- Holds the front rotor bearing of a robot joint between strain wave gear and motor. Datum: upper face of the gear's fixed ring, z toward the motor.
- Fixed ring: Ø70, sixteen M3 on Ø62, one Ø2.5 dowel on the same circle at 11.25°. Below z = −5 it sits in the gear case's rim, Ø74.
- Flexible cup Ø50.4 and wave generator turn just inside, up to z = −0.3, and need 1.6 mm of room. Only the generator's hub, Ø32.4, goes on through the lock ring, to the bearing's inner ring at z = 4.
- Bearing 30 × 37 × 4, from z = 4 to 8, held by a lock ring M38 × 0.5, 2 thick and with a nose of 0.7 toward the bearing, on the gear side.
- Rotor shaft: Ø34 from z = 8.5. Its magnet ring, Ø41.8, begins at z = 10.
- Motor windings, Ø45.6 to Ø56.4, begin at z = 6.
- Motor casing: seat at z = 12, spigot Ø68.97 × 2.5, four M2.5 on Ø74 at 45°, one Ø2.5 dowel at 90°.
- Surrounding bore: Ø82, entered through a Ø80 mouth.
- Loads: gear thrust of about 110 N either way, 1.5 N m from the motor at its peak.
- 900 a year, in grease.

What matters here is that bearing and gear share one axis. The piece is turned from 6061 bar, with skirt, relief, bearing seat and thread cut in one chucking.

- **Centring:** a skirt 3 mm long, bored to Ø70.01, fits over the gear's ring with 0.01 mm of play.
- **Bearing:** the Ø36.99 seat is a light press fit. A shoulder at z = 8 and the lock ring on the other side take thrust both ways.
- **Relief:** Ø53 and 1.3 mm deep, which gives the turning gear its 1.6 mm.
- **Floor:** its upper face lies at z = 5, 1 mm clear of the windings. It is 3.7 mm thick over the relief and 5 mm outside it. The M3 heads are sunk 3.2 mm and bear on 1.8 mm.
- **Rim:** it rises to z = 12, and its Ø69 bore pilots the motor casing.

The outside is Ø78.5, so the plate drops in freely.

The part in FreeCAD (millimetres):

```python
"""Large bearing plate. Its skirt centres it on the circular spline, and it is relieved over the cup and the wave generator.
A lock ring clamps the front bearing in it, which holds the rotor both ways; its rim pilots the motor casing.
z runs from the joint's turning seam: the upper face of the gear's fixed ring, z = 0 in the brief, lies at z = 50 here."""

import FreeCAD as App
import Part
from FreeCAD import Vector

CLOSE = 0.01  # play of the pilots that centre the gear
PRESS = 0.01  # the bearing's seat is this much under the bearing, and a dowel's hole twice this under the dowel
LEAD = 0.5  # lead-in chamfer
PITCH = {2: 0.4, 2.5: 0.45, 3: 0.5, 4: 0.7, 5: 0.8, 6: 1, 8: 1.25, 12: 1, **dict.fromkeys((9, 13, 14, 18, 33, 38), 0.5)}  # from M9, the fine threads of sockets, buttons and lock rings
CLEAR = {2: 2.4, 2.5: 2.9, 3: 3.4, 4: 4.5, 5: 5.5, 6: 6.6, 8: 9}
HEAD_SEAT = {2: 4.2, 2.5: 5, 3: 6, 4: 7.5, 5: 9.5, 6: 11, 8: 14}
SKIRT = 3
SPLINE_PIN = (2.5, 16, 5.5)
CASING_PIN = (2.5, 8, 4)
PLATE = 5  # under the windings
BALL_WIDTH = 4
LOCK_RING, LOCK_NOSE, LOCK_THREAD, LOCK_RELIEF = 2, 0.7, 2.8, 0.8  # the ring's thread and nose, and the plate's thread and run-out
CAM_SETBACK = 0.3  # the wave generator lies under the circular spline's face
CASING_WALL = 3

# The sizes of the large joint module. Screw circles are (count, thread, circle).
d = 90  # housing
hub_top = 21.2
spline_d = 70
spline_width = 7.5
spline_screws = (16, 3, 62)
cup_d = 50.4
cup_depth = 21.3
gear_room = 1.6  # from the cup's rim and the wave generator to the bearing plate
front = (30, 37)  # rotor bearing: bore, outside
stator = (43, 60)  # bore, outside

pilot_d = d - 11
spline_z = hub_top + cup_depth
plate_z = spline_z + spline_width
cup_room = round(cup_d + 3)
cam_top = plate_z - CAM_SETBACK
relief_z = cam_top + gear_room
front_z = relief_z + LOCK_RING + LOCK_NOSE
boss_top = front_z + BALL_WIDTH + 1
plate_top = boss_top + SKIRT
lock_d = front[1] + 1
lock_core = lock_d - 1.08 * PITCH[lock_d]
casing_d = stator[1] + 2 * CASING_WALL
winding_room = (front[1] + 3, casing_d + 2.5)


def turned(*corners):
    """Half section of a round piece, from corners (diameter, z) or (diameter, z, chamfer)."""
    spots, points = [Vector(c[0] / 2, 0, c[1]) for c in corners], []
    for i, corner in enumerate(corners):
        if len(corner) == 3:
            for n in (spots[i - 1], spots[(i + 1) % len(spots)]):
                points.append(spots[i] + (n - spots[i]).normalize() * corner[2])
        else:
            points.append(spots[i])
    return Part.Face(Part.makePolygon(points + [points[0]]))


def circle_of(count, circle, z, start=0.0):
    """Places on a bolt circle."""
    return [App.Rotation(Vector(0, 0, 1), start + 360 * i / count).multVec(Vector(circle / 2, 0, z)) for i in range(count)]


def drill(places, d, depth):
    """Cylinders that go down from the mouths of equal holes."""
    return [Part.makeCylinder(d / 2, depth, p - Vector(0, 0, depth)) for p in places]


z, skirt, seat, pilot = plate_z, spline_d + CLOSE, front[1] - PRESS, casing_d + 3
eye, shoulder, core, run_out = front[1] - 2, front_z + BALL_WIDTH, lock_core, relief_z + LOCK_THREAD + LOCK_RELIEF
section = turned((skirt, z - SKIRT, LEAD), (spline_d + 6, z - SKIRT, LEAD), (spline_d + 6, z), (pilot_d - 0.5, z, 1), (pilot_d - 0.5, plate_top),
                 (pilot, plate_top, 0.3), (pilot, boss_top),
                 (winding_room[1], boss_top), (winding_room[1], z + PLATE), (winding_room[0], z + PLATE), (winding_room[0], boss_top),
                 (eye, boss_top), (eye, shoulder), (seat, shoulder), (seat, run_out + 0.4), (core, run_out),
                 (core, relief_z + LOCK_THREAD), (lock_d, relief_z + LOCK_THREAD), (lock_d, relief_z), (cup_room, relief_z), (cup_room, z), (skirt, z))
plate = section.revolve(Vector(0, 0, 0), Vector(0, 0, 1), 360)

count, m, circle = spline_screws
spline_places = circle_of(count, circle, z + PLATE)
spline_pin = circle_of(1, circle, z + PLATE, 180 / count)
casing_places = circle_of(4, pilot_d - 5, plate_top, 45)
casing_pin = circle_of(1, pilot_d - 5, plate_top, 90)

holes = drill(spline_places, CLEAR[m], PLATE)
holes += drill(spline_places, HEAD_SEAT[m], 3.2)
holes += drill(casing_places, 2.5, 6)
holes += drill(casing_places, 2.5 - PITCH[2.5], 6 + 2 * PITCH[2.5])  # drilled beyond a blind thread
holes += drill(spline_pin, SPLINE_PIN[0] + 0.2, PLATE)
holes += drill(casing_pin, CASING_PIN[0] - 2 * PRESS, CASING_PIN[2])  # the blind hole that a dowel is pressed into
for hole in holes:
    plate = plate.cut(hole)

result = plate.removeSplitter()
Part.show(result)
```
